The ball joints of a stabilizer link work in spray and grit, and a flexible cover must keep their grease in for life. Heights are from the ball's centre.

- Housing: a groove 28.6 mm across from 6.5 to 9.5 mm, with a 30.4 mm flange above it to 10.3 mm. The housing's rim ends at 12 mm.
- Stud: a land 15.5 mm across from 18.5 to 24.5 mm, with 1.5 mm corner radii, between an 18.5 mm ridge and a 20 mm collar. The cover is fitted over the collar.
- A spring ring will clamp the lower end. Fitted, it is 32.2 mm inside, 3.15 mm wide, of 1.2 mm wire, and centred at 9.1 mm.
- The stud tilts 20.3 degrees every way and spins without limit.
- Room is 42 mm across when straight.
- -40 to +80 °C, grease inside, salt outside.
- 200,000 a year.

Chloroprene rubber stands both grease and weather, and stretches over the 20 mm collar.

The lower end must stay still. Its bead is 0.5 mm a side tight in the groove, and a 3.2 mm wide channel outside it takes the ring, between a lip and the bulge.

The upper end has no ring, so it holds by stretch. The cuff's bore is 12.5 mm on a 15.5 mm land, and it is 0.5 mm too tall for its place. It goes with the stud's tilt, while the stud spins inside it on grease. A 23 mm brim overhangs the cuff.

Between them runs a single bulge, 38 mm across with a 1.1 mm wall. The wall dips under the brim to the cuff's foot, which stores length: when the stud tilts, one side unrolls and the other folds. Near full tilt it also stretches, which needs an endurance test.

It is moulded round a core, with two side cheeks to free the channel and brim, and stripped off.

The part in CadQuery (millimetres):

```python
"""Boot."""

import math

import cadquery as cq

CORNER_R = 1
GROOVE_Z = 6.5
GROOVE_W = 3
GROOVE_D = 28.6
FLANGE_D = 30.4
FLANGE_Z = GROOVE_Z + GROOVE_W
COLLAR_Z = 24.5
LAND_D = 15.5
LAND_Z = 18.5
LAND_R = 1.5
BOOT_D = 38
BOOT_WALL = 1.1
BEAD_GRIP = 0.5  # a side, in the housing's groove
CUFF_GRIP = 1.5  # a side: the cuff is stretched a quarter, and stays on its land at full tilt
CUFF_SQUEEZE = 0.5  # between ridge and collar
LIP_D = 34.8
LIP_H, LIP_R = 1, 0.4
CHANNEL_D = 32.6
CHANNEL_W = 3.2
BELLY_SWEEP = 110
DOME_R, DOME_SWEEP = 11, 40
FOLD_R, FOLD_SWEEP = 2.6, 55  # the wall dips under the brim to the cuff's foot, and unrolls as the stud tilts
CUFF_D = 19.5
BRIM_D = 23
BRIM_Z, BRIM_H = 21.7, 1
BRIM_TOP_D = 18.5


def corners(*points):
    """The corners of a sketch that lie at these points."""
    selector = cq.selectors.NearestToPointSelector((*points[0], 0))
    for p in points[1:]:
        selector = selector + cq.selectors.NearestToPointSelector((*p, 0))
    return selector


channel, cuff, brim, flange = CHANNEL_D / 2, CUFF_D / 2, BRIM_D / 2, FLANGE_D / 2
bead, bore = GROOVE_D / 2 - BEAD_GRIP, LAND_D / 2 - CUFF_GRIP
lip_z, top_z = GROOVE_Z + LIP_H, COLLAR_Z + CUFF_SQUEEZE
root = (cuff, LAND_Z + BOOT_WALL)
belly_z, belly_r = lip_z + CHANNEL_W, BOOT_D / 2 - channel


def wall(depth):
    """The wall's face at this depth: its start, then the middle and end of belly, dome and fold."""
    points = [(channel, belly_z + depth)]
    angle = -90
    for radius, sweep in ((belly_r, BELLY_SWEEP), (DOME_R, DOME_SWEEP), (FOLD_R, FOLD_SWEEP)):
        r = radius - depth
        x, z = points[-1]
        cx = x - r * math.cos(math.radians(angle))
        cz = z - r * math.sin(math.radians(angle))
        for a in (angle + sweep / 2, angle + sweep):
            points.append((cx + r * math.cos(math.radians(a)), cz + r * math.sin(math.radians(a))))
        angle += sweep
    return points


outer, inner = wall(0), wall(BOOT_WALL)  # the wall's outer and inner face
profile = (
    cq.Workplane("XY")
    .moveTo(*outer[0])
    .threePointArc(outer[1], outer[2])
    .threePointArc(outer[3], outer[4])
    .threePointArc(outer[5], outer[6])
    .lineTo(*root)
    .lineTo(cuff, BRIM_Z)
    .lineTo(brim, BRIM_Z)
    .lineTo(brim, BRIM_Z + BRIM_H)
    .lineTo(BRIM_TOP_D / 2, top_z)
    .lineTo(bore, top_z)
    .lineTo(bore, LAND_Z)
    .lineTo(cuff + BOOT_WALL / 2, LAND_Z)
    .lineTo(*inner[6])
    .threePointArc(inner[5], inner[4])
    .threePointArc(inner[3], inner[2])
    .threePointArc(inner[1], inner[0])
    .lineTo(flange, belly_z + BOOT_WALL)
    .lineTo(flange, FLANGE_Z)
    .lineTo(bead, FLANGE_Z)
    .lineTo(bead, GROOVE_Z)
    .lineTo(LIP_D / 2, GROOVE_Z)
    .lineTo(LIP_D / 2, lip_z)
    .lineTo(channel, lip_z)
    .close()
)

half = (
    cq.Sketch()
    .face(profile.val())
    .vertices(corners((bore, top_z), (bore, LAND_Z)))
    .fillet(LAND_R)
    .reset()
    .vertices(corners((flange, belly_z + BOOT_WALL)))
    .fillet(CORNER_R)
    .reset()
    .vertices(corners((LIP_D / 2, lip_z), (LIP_D / 2, GROOVE_Z), root, (cuff, BRIM_Z), (brim, BRIM_Z)))
    .fillet(LIP_R)
    .reset()
)

result = cq.Workplane("XZ").placeSketch(half).revolve(360, (0, 0, 0), (0, 1, 0))
```
